A threshing drum has to turn at about 1,150 rpm, driven from an engine at 3,600 rpm whose pulley has two grooves of 80 mm pitch diameter, 18 mm apart, for 13 mm wide A-section V-belts, and a smaller third one for the travel drive. Design the driven pulley for the drum's 30 mm shaft, which has a seat for an 8 x 7 x 28 mm key. Measured outward from the face of the bearing's inner ring, the belts run at 23 and 41 mm, the key's seat lies from 35 to 63 mm, the shaft ends at 68 mm and a guard stands at 99 mm. The engine can peak at 31 N m, there is dust and wet straw about, and 400 are wanted each year.

The speeds call for 80 x 3,600 / 1,150 = 250 mm of pitch diameter. At the peak the pulley passes 31 x 250 / 80 = 97 N m, which shears the key at 97,000 / 15 / (8 x 28) = 29 MPa. The key's straight 20 mm stand 3 mm into the hub and press on its iron at 97,000 / 15 / (20 x 3) = 108 MPa; even plain grey iron takes some 600 MPa in compression.

Turned from solid, a pulley 257 mm across and 56 mm long over its hub would start as about 23 kg of steel. A sand casting in iron puts metal only where it works: a 56 mm hub, a 7 mm web opened into four 22 mm spokes, and a rim with 5.7 mm at the thinnest under the grooves. Hub and rim have 2 degrees of draft from the middle, so the pattern draws both ways.

Rim, grooves and bore are then turned. The grooves are cut at 38 degrees, the ISO 4183 angle for a pulley this large. The hub is 56 mm long and ends 1 mm short of the shaft's end. An M6 set screw bears on the key and stops the pulley from wandering.

The part in build123d (millimetres):

```python
"""Drum pulley. z = 0 is the middle of the outer groove, 41 mm from the bearing's ring; z points to the shaft's end."""

import math
from build123d import *

CUT = Mode.SUBTRACT


def polar(r, angle, about=(0, 0)):
    return about[0] + r * math.cos(math.radians(angle)), about[1] + r * math.sin(math.radians(angle))


KEYS = {20: (6, 6, 3.5, 44), 25: (8, 7, 4, 50), 30: (8, 7, 4, 56)}  # DIN 6885 by shaft: width, height, depth in the shaft; hub diameter
GRUB_AT = 18
HUB_END = 26
HUB_NOSE = 12
BELT_W = 13
BELT_TOP = 3.3
GROOVE_DEPTH = 12
GROOVE_PITCH = 18
RIM_W = 20
GROOVE_ANGLES, NARROW_UP_TO = (34, 38), 118  # ISO 4183: the groove is narrower up to this pitch diameter, as the bent belt is
DRUM_PD = 250
PULLEY_WEB = 7


def edges_through(points, closed=False):
    """Lines through the points, with an arc at each point that has a radius."""
    flat, corners = [Vector(*p[:2]) for p in points], []
    for k, p in enumerate(points):
        if len(p) < 3 or not closed and k in (0, len(points) - 1):
            corners.append([flat[k]])
            continue
        a, b = (flat[k - 1] - flat[k]).normalized(), (flat[(k + 1) % len(flat)] - flat[k]).normalized()
        half = math.acos(a.dot(b)) / 2
        run = p[2] / math.tan(half)
        corners.append([flat[k] + a * run, flat[k] + (a + b).normalized() * (p[2] / math.sin(half) - p[2]), flat[k] + b * run])
    edges = []
    for this, following in zip(corners, corners[1:] + [corners[0] if closed else None]):
        edges += [Edge.make_three_point_arc(*this)] if len(this) == 3 else []
        edges += [Edge.make_line(this[-1], following[0])] if following and (following[0] - this[-1]).length > 1e-6 else []
    return edges


def face_of(edges):
    face = Face(Wire(edges))
    return face if face.normal_at().Z > 0 else -face


def poly(*points):
    return face_of(edges_through(points, True))


def rect(x0, x1, y0, y1, r=0):
    return poly(*[(x, y, r) if r else (x, y) for x, y in ((x0, y0), (x1, y0), (x1, y1), (x0, y1))])


def disc(d, at=(0, 0)):
    return Pos(*at) * Face(Wire.make_circle(d / 2))


def sector(r0, r1, a0, a1, about=(0, 0)):
    inner, outer = ([polar(r, a, about) for a in (a0, (a0 + a1) / 2, a1)] for r in (r0, r1))
    return face_of([Edge.make_three_point_arc(*outer), Edge.make_line(outer[2], inner[2]), Edge.make_three_point_arc(*inner[::-1]), Edge.make_line(inner[0], outer[0])])


def layer(plane, sketch, start, end, mode=Mode.ADD):
    """Extrudes a sketch, or a list of them, from start to end along the plane's normal."""
    faces = [plane.offset(start) * face for one in (sketch if isinstance(sketch, list) else [sketch]) for face in one.faces()]
    extrude(faces, amount=end - start, dir=plane.z_dir, mode=mode)


def upward(sketch, z0, z1, mode=Mode.ADD):
    layer(Plane.XY, sketch, z0, z1, mode)


def along(sketch, x0, x1, mode=Mode.ADD):
    layer(Plane.YZ, sketch, x0, x1, mode)


def turned(*profile, mode=Mode.ADD):
    """Revolves a profile of (radius, z) about z."""
    revolve(Plane.XZ * poly(*profile), Axis.Z, mode=mode)


def keyway(bore, z0, z1, grub=True):
    """A hub's DIN 6885 keyway along +x, and the tapped hole of its M6 set screw."""
    width, height, depth, hub = KEYS[bore]
    upward(rect(0, bore / 2 + height - depth + 0.3, -width / 2, width / 2), z0, z1, CUT)
    if grub:
        along(disc(6, (0, GRUB_AT)), 0, hub / 2 + 1, CUT)


def groove_slope(pitch):
    return math.tan(math.radians(GROOVE_ANGLES[pitch > NARROW_UP_TO] / 2))


def spoke_windows(r0, r1, count, spoke):
    """The openings between the spokes of a cast wheel."""
    window = sector(r0, r1, 0, 360 / count) - [Rot(0, 0, a) * rect(0, 2 * r1, -spoke / 2, spoke / 2) for a in (0, 360 / count)]
    return [Rot(0, 0, 360 * k / count) * window.face().fillet_2d(4, window.vertices()) for k in range(count)]


def cast_web(hub, rim, web, z0, z1, hub_ends, count, spoke, stock):
    """A cast wheel about z = 0: hub, spoked web and rim, with 2 degrees of draft; stock stands on the hub's ends and on the rim."""
    lean = math.tan(math.radians(2))
    half = lambda rim_z, hub_z: [(0, hub_z), (hub - abs(hub_z) * lean, hub_z), (hub, math.copysign(web / 2, hub_z), 3), (rim[0], math.copysign(web / 2, rim_z), 3), (rim[0] + abs(rim_z) * lean, rim_z), (rim[1] + stock, rim_z)]
    parting = [(rim[1] + stock + z1 * lean, 0)] if stock else []
    turned(*half(z0, hub_ends[0] - stock), *parting, *half(z1, hub_ends[1] + stock)[::-1])
    extrude(spoke_windows(hub + 5, rim[0] - 5, count, spoke), amount=web, both=True, taper=-2, mode=CUT)


def groove(pitch, z):
    """The profile of an ISO 4183 groove, along rising z."""
    top, low = pitch / 2 + BELT_TOP, BELT_W / 2 - GROOVE_DEPTH * groove_slope(pitch)
    return [(top, z - BELT_W / 2), (top - GROOVE_DEPTH, z - low), (top - GROOVE_DEPTH, z + low), (top, z + BELT_W / 2)]


def rim_back(grooves):
    return -RIM_W / 2 - GROOVE_PITCH * (grooves - 1)


def finish_pulley(bore, pitches):
    """Cuts the grooves, the bore and the keyway."""
    back = rim_back(len(pitches)) + RIM_W / 2 - HUB_NOSE
    for k, pitch in enumerate(pitches):
        cut = groove(pitch, -k * GROOVE_PITCH)
        turned((cut[0][0] + 5, cut[0][1]), *cut, (cut[0][0] + 5, cut[-1][1]), mode=CUT)
    turned((0, back), (bore / 2 + 0.5, back), (bore / 2, back + 0.5), (bore / 2, HUB_END - 0.5), (bore / 2 + 0.5, HUB_END), (0, HUB_END), mode=CUT)
    keyway(bore, back, HUB_END)


def pulley_blank(bore, pitch, grooves, stock=0):
    """Built about the middle of its rim."""
    half, top = (RIM_W / 2 - rim_back(grooves)) / 2, pitch / 2 + BELT_TOP
    with BuildPart() as blank:
        cast_web(KEYS[bore][3] / 2, (top - GROOVE_DEPTH - 6, top), PULLEY_WEB, -half, half, (-half - 2, half + HUB_END - RIM_W / 2), 4, 22, stock)
    return blank.part.moved(Pos(0, 0, RIM_W / 2 - half))


bore = 30
pitch = DRUM_PD
grooves = 2

with BuildPart() as pulley:
    add(pulley_blank(bore, pitch, grooves))
    finish_pulley(bore, [pitch] * grooves)

result = pulley.part
```
